On the side of a robot's elbow, twelve cables and air lines arrive from below in a 30 mm conduit and must turn inward through the housing wall. The hood covers that turn and holds the conduit's end. It seats on a flat boss with three M4 threads, at (0, 37) and (±36.5, −18) mm from the boss's centre. The conduit's gland has an M36 × 1.5 thread 10 mm long and a 41 mm collar; its axis stands 24 mm out from the boss, and its seat 66.5 mm below the centre. The 23 mm bundle bends at a radius of 42 mm to a clamp 18 mm behind the boss's face. The conduit tugs at the gland with each elbow movement, in coolant splash. We build 400 robots a year.

A deep, closed cup with one heavy side is a casting's shape, and at 400 a year a sand pattern is cheap enough. A356 keeps it light.

The hood is round above and drawn down to a chin where the conduit enters. It stands 52 mm off the boss, which covers the gland's 41 mm collar and leaves the bundle its bend. Most of the wall is 4.5 mm. The chin is 12.5 mm thick, and about 10 mm once its seat is spot-faced, so the gland gets about six turns of thread and its pull goes into solid metal. The spot face takes 2.3 mm off at the gland's axis, and leaves a whole seat. On a chin 1.5 mm thinner outside it would take only 0.8 mm, and the hood's rounded edge would cut the seat off 43.8 mm from the boss, while the collar reaches 44.5 mm. The housing's boss has the hood's outline, so its designer is asked to bring it down by the same 1.5 mm at the chin, to 69.5 mm below the centre, which keeps the two flush.

Each screw passes a boss that is counterbored down to an 8 mm ear, so short M4 screws do and their heads lie protected. The rim is faced flat and sealed with liquid gasket. Sides have 1.5° of draft, and the outer edge is rounded by 11 mm. The chin's inner face leans in by the same 1.5°, which makes 1.2 mm over its depth of 47.5 mm; square to the rim, it would tear the sand.

The part in FreeCAD (millimetres):

```python
"""Cable hood. The origin is the boss's centre, on its face; Y points up, and Z out from the boss."""

import math
import FreeCAD as App
import Part
from FreeCAD import Vector

STOCK = 2.5  # left on cast faces that are machined
CLEAR = {3: 3.4, 4: 4.5, 5: 5.5, 6: 6.6, 8: 9, 10: 11}
GLAND_THREAD = 36
GLAND_COLLAR = (41, 9)
BOSS_R = 45
HOOD_DEPTH = 52
HOOD_CHIN = 69.5
HOOD_SCREWS, HOOD_MOUTH, HOOD_CHIN_T = [(0, 37), (-36.5, -18), (36.5, -18)], 24, 12.5
COVER_WALL, COVER_EAR = 4.5, 8


def taper(length, angle):
    return length * math.tan(math.radians(angle))


def outward(start, end):
    """The unit normal on the right of a line, which is the outside of a counterclockwise outline."""
    along = (end - start).normalize()
    return Vector(along.y, -along.x, 0)


def hood_plan(inset, z, drawn_in=0):
    """The cable hood and its boss, seen from outside, along -Z: round above, drawn down to the conduit's mouth.

    The draft draws the whole outline in, about the same arc centres.
    """
    r, chin = BOSS_R - inset, inset - HOOD_CHIN
    radius = 14 - inset
    corners = [
        Vector(-r, 0, z),
        Vector(-r, -22 + inset / 4, z),
        Vector(-29 + inset * 0.7, chin, z),
        Vector(29 - inset * 0.7, chin, z),
        Vector(r, -22 + inset / 4, z),
        Vector(r, 0, z),
    ]
    side = r - drawn_in
    first, last = Vector(side, 0, z), Vector(-side, 0, z)
    edges = [Part.Arc(first, Vector(0, side, z), last).toShape()]
    for before, corner, after in zip(corners, corners[1:], corners[2:]):
        n1, n2 = outward(before, corner), outward(corner, after)
        centre = corner - (n1 + n2) * (radius / (1 + n1.dot(n2)))
        reach = radius - drawn_in
        start = centre + n1 * reach
        middle = centre + (n1 + n2).normalize() * reach
        end = centre + n2 * reach
        edges.append(Part.LineSegment(last, start).toShape())
        edges.append(Part.Arc(start, middle, end).toShape())
        last = end
    edges.append(Part.LineSegment(last, first).toShape())
    return Part.Wire(edges)


def drafted(inset, bottom, height, draft, edge):
    """The hood's plan raised from bottom to height with draft, and its upper edge rounded."""
    near = hood_plan(inset, bottom)
    far = hood_plan(inset, height, taper(height - bottom, draft))
    body = Part.makeLoft([near, far], True, True)
    return body.makeFillet(edge, [e for e in body.Edges if e.CenterOfMass.z > height - 0.01])


COUNTERBORE = 8


def cover_holes(points, height):
    holes = []
    for x, y in points:
        holes.append(Part.makeCylinder(CLEAR[4] / 2, COVER_EAR, Vector(x, y, 0)))
        holes.append(Part.makeCylinder(COUNTERBORE / 2, height - COVER_EAR, Vector(x, y, COVER_EAR)))
    return holes


def cover_bosses(points, height):
    length = height + STOCK + 2
    return [Part.makeCone(6, 6 + taper(length, 2), length, Vector(x, y, -STOCK - 2)) for x, y in points]


def hood_casting():
    """The chin is thick enough for the gland's thread, and its inner face has the same draft as the sides."""
    draft = 1.5
    outside = drafted(0, -STOCK, HOOD_DEPTH, draft, 11)
    inside = drafted(COVER_WALL, -STOCK - 1, HOOD_DEPTH - COVER_WALL, draft, 11 - COVER_WALL)
    for boss in cover_bosses(HOOD_SCREWS, HOOD_DEPTH):
        inside = inside.cut(boss)
    face_y = HOOD_CHIN_T - HOOD_CHIN
    low, high = -10, HOOD_DEPTH + 10
    chin = Part.Face(Part.makePolygon([
        Vector(-60, -90, low),
        Vector(-60, face_y + taper(low, draft), low),
        Vector(-60, face_y + taper(high, draft), high),
        Vector(-60, -90, high),
        Vector(-60, -90, low),
    ])).extrude(Vector(120, 0, 0))
    return outside, inside.cut(chin)


HOOD_GLAND = Vector(0, 3 - HOOD_CHIN, HOOD_MOUTH)  # deep enough that the rounded edge leaves the collar a whole seat
HOOD_HOLES = [
    Part.makeCylinder((GLAND_COLLAR[0] + 1) / 2, 3, HOOD_GLAND - Vector(0, 3, 0), Vector(0, 1, 0)),
    # the thread stands at its major diameter
    Part.makeCylinder(GLAND_THREAD / 2, HOOD_CHIN_T + 2, HOOD_GLAND, Vector(0, 1, 0)),
]

outside, inside = hood_casting()
hood = outside.cut(inside)
hood = hood.cut(Part.makeBox(200, 200, 20, Vector(-100, -100, -20)))
for hole in cover_holes(HOOD_SCREWS, HOOD_DEPTH) + HOOD_HOLES:
    hood = hood.cut(hole)

result = hood.removeSplitter()
Part.show(result)
```
